Design the right half of a seam welder's column (650 mm wide, 700 deep, 1,730 high), 30 a year; 7.85 kN spreads two arms 1,850 mm in front. From centre plane (x), front face (y) and floor (z), it starts at z 19; its front shares a 320 window (z 262-1,170) and a 300 hose way (z 1,450-1,660), and has a 36 drain (x 48, z 120) and M6 at x 177, z 324, 555, 595, 864 and 1,132. The side passes hoses through 190 x 64 (y 275, z 630) and takes an M20 socket (y 295, z 370) and a terminal box (y 608, z 1,527; 26 hole, M5 at ±20); the rear leaves 430 open, with M6 at x 228, z 465 and 1,299, each also ±380, and at x 272 a 38 water port (z 1,150, M8 at ±165) and a 40 gland (z 120).

Half the spreading force bends this half of the column: 3.93 kN x 2.17 m = 8.5 kN·m. The weakest level is z 1,150, where the window and the water port both cut it. The second moment there is about 5.1 x 10⁸ mm⁴, so the stress is 8.5 x 10⁶ x 385 / 5.1 x 10⁸ = 6.4 MPa.

I fold front, side and rear return from one 9.53 mm S235 plate, laser-cut with all its openings but the water port and the gland's hole. That gives a deep channel with no welded corners. The inside bend radius is 12 mm. The water port and the gland's hole end about 12 mm from where the rear bend starts, and folding would pull them oval, so they are cut after it.

The return is 110 mm wide. It leaves the 430 mm rear opening and still has room for the cover screws, the water port and the gland. The plate is thick enough to tap M5 and M6 directly. The window's corners have a 20 mm radius and those of the hose way 40 mm, which spreads the stress round them.

CAD program (build123d, mm):

```python
"""Column right."""

from build123d import *

UP = (0, 0, 1)
RIGHT = (1, 0, 0)
BACK = (0, 1, 0)
FRONT = (0, -1, 0)
SIDES = (1, -1)
CUT = Mode.SUBTRACT


def at(x=0, y=0, z=0, way=UP, x_dir=None):
    """A place on a face, with its own z pointing out of that face."""
    return Location(Plane((x, y, z), x_dir or (RIGHT if abs(way[0]) < 0.9 else BACK), way))


def span(width, middle=0):
    return middle - width / 2, middle + width / 2


T10 = 9.53
T19 = 19.05
CLEAR = {3: 3.4, 4: 4.5, 5: 5.5, 6: 6.6, 8: 9, 10: 11, 12: 13.5}
GROMMET_D = 26
COL_W, COL_D, COL_TOP, COL_RETURN, FOLD_R = 650, 700, 1730, 110, 12
COL_X = COL_W / 2
WINDOW_W, WINDOW_Z = 320, (262, 1170)
ARM_WAY_W, ARM_WAY_Z, ARM_WAY_R = 300, (1450, 1660), 40  # from the column into the upper arm
DRAIN_HOLE_D, DRAIN_HOLE_X, DRAIN_HOLE_Z = 36, 48, 120
SIDE_SLOT, SIDE_SLOT_Z = (190, 64), 630
PEDAL_SOCKET, PEDAL_SOCKET_D = at(COL_X, 295, 370, RIGHT), 20
MAINS_BLOCK = at(COL_X, 608, 1527, RIGHT)
MAINS_BLOCK_PITCH = 40
REAR_GAP = COL_W - 2 * COL_RETURN
REAR_COVER_Z = (465, 1299)
REAR_SCREWS = [(s * 228, v) for s in SIDES for v in (-380, 0, 380)]
OUTLET_D = 40
OUTLET_X = 272
OUTLET_Z = 120
COVER_SCREW_X, COVER_SCREW_Z = 177, (324, 555, 595, 864, 1132)
SHELF_Y = 275
HEADER_X = 272
HEADER_Z = 1150
HEADER_PITCH = 330
REAR_HOLES = {38: (HEADER_X, HEADER_Z), OUTLET_D: (OUTLET_X, OUTLET_Z)}  # in each half of the column, by diameter


def drill(d, depth, *places):
    with Locations(*places):
        Cylinder(d / 2, depth, align=(Align.CENTER, Align.CENTER, Align.MAX), mode=CUT)


def outline(points, plane=Plane.XY):
    """A closed sketch through (u, v) or (u, v, corner radius)."""
    with BuildSketch(plane) as sketch:
        Polygon(*[p[:2] for p in points], align=None)
        for u, v, radius in [p for p in points if len(p) == 3 and p[2]]:
            fillet(sketch.vertices().sort_by_distance((u, v, 0))[0], radius)
    return sketch.sketch


def oblong(u, v, radius=0):
    return [(u[0], v[0], radius), (u[1], v[0], radius), (u[1], v[1], radius), (u[0], v[1], radius)]


def along_y(points, y, mode=Mode.ADD):
    extrude(outline(points, Plane.XZ.offset(-min(y))), abs(y[1] - y[0]), dir=BACK, mode=mode)


def along_z(points, z, mode=Mode.ADD):
    extrude(outline(points, Plane.XY.offset(min(z))), abs(z[1] - z[0]), dir=UP, mode=mode)


def slot(length, width, depth, place):
    with BuildSketch(Plane(place)) as sketch:
        SlotOverall(length, width)
    extrude(sketch.sketch, -depth, mode=CUT)


def folded(middle, t, radius):
    """The section of a bent plate, from the corners of its middle line and its inside radius."""
    points = [Vector(*p[:2]) for p in middle]
    ways = [(b - a).normalized() for a, b in zip(points, points[1:])]
    faces = {1: [], -1: []}
    for given, point, a, b in zip(middle, points, ways[:1] + ways, ways + ways[-1:]):
        mitre, turn = Vector(-a.Y - b.Y, a.X + b.X) / (1 + a.dot(b)), a.cross(b).Z
        inside = given[2] if len(given) == 3 else radius
        for side in SIDES:
            corner = point + mitre * (side * t / 2)
            faces[side].append((corner.X, corner.Y, 0 if abs(turn) < 1e-9 else inside if turn * side > 0 else inside + t))
    return faces[1] + faces[-1][::-1]


def column_half():
    x, front, rear = COL_X - T10 / 2, T10 / 2, COL_D - T10 / 2
    with BuildPart() as part:
        along_z(folded([(0, front), (x, front), (x, rear), (REAR_GAP / 2, rear)], T10, FOLD_R), (T19, COL_TOP))
        along_y(oblong(span(WINDOW_W), WINDOW_Z, 20), (0, T10), CUT)
        along_y(oblong(span(ARM_WAY_W), ARM_WAY_Z, ARM_WAY_R), (0, T10), CUT)
        drill(DRAIN_HOLE_D, T10, at(DRAIN_HOLE_X, 0, DRAIN_HOLE_Z, FRONT))
        drill(6, T10, *[at(COVER_SCREW_X, 0, z, FRONT) for z in COVER_SCREW_Z])
        drill(6, T10, *[at(u, COL_D, z + v, BACK) for z in REAR_COVER_Z for u, v in REAR_SCREWS if u > 0])
        drill(CLEAR[8], T10, *[at(HEADER_X, COL_D, z, BACK) for z in span(HEADER_PITCH, HEADER_Z)])
        for d, (u, z) in REAR_HOLES.items():
            drill(d, T10, at(u, COL_D, z, BACK))
    return part.part


with BuildPart() as part:
    add(column_half())
    slot(*SIDE_SLOT, T10, at(COL_X, SHELF_Y, SIDE_SLOT_Z, RIGHT))
    drill(PEDAL_SOCKET_D, T10, PEDAL_SOCKET)
    drill(5, T10, *[MAINS_BLOCK * Pos(x, 0) for x in span(MAINS_BLOCK_PITCH)])
    drill(GROMMET_D, T10, MAINS_BLOCK)

result = part.part
```
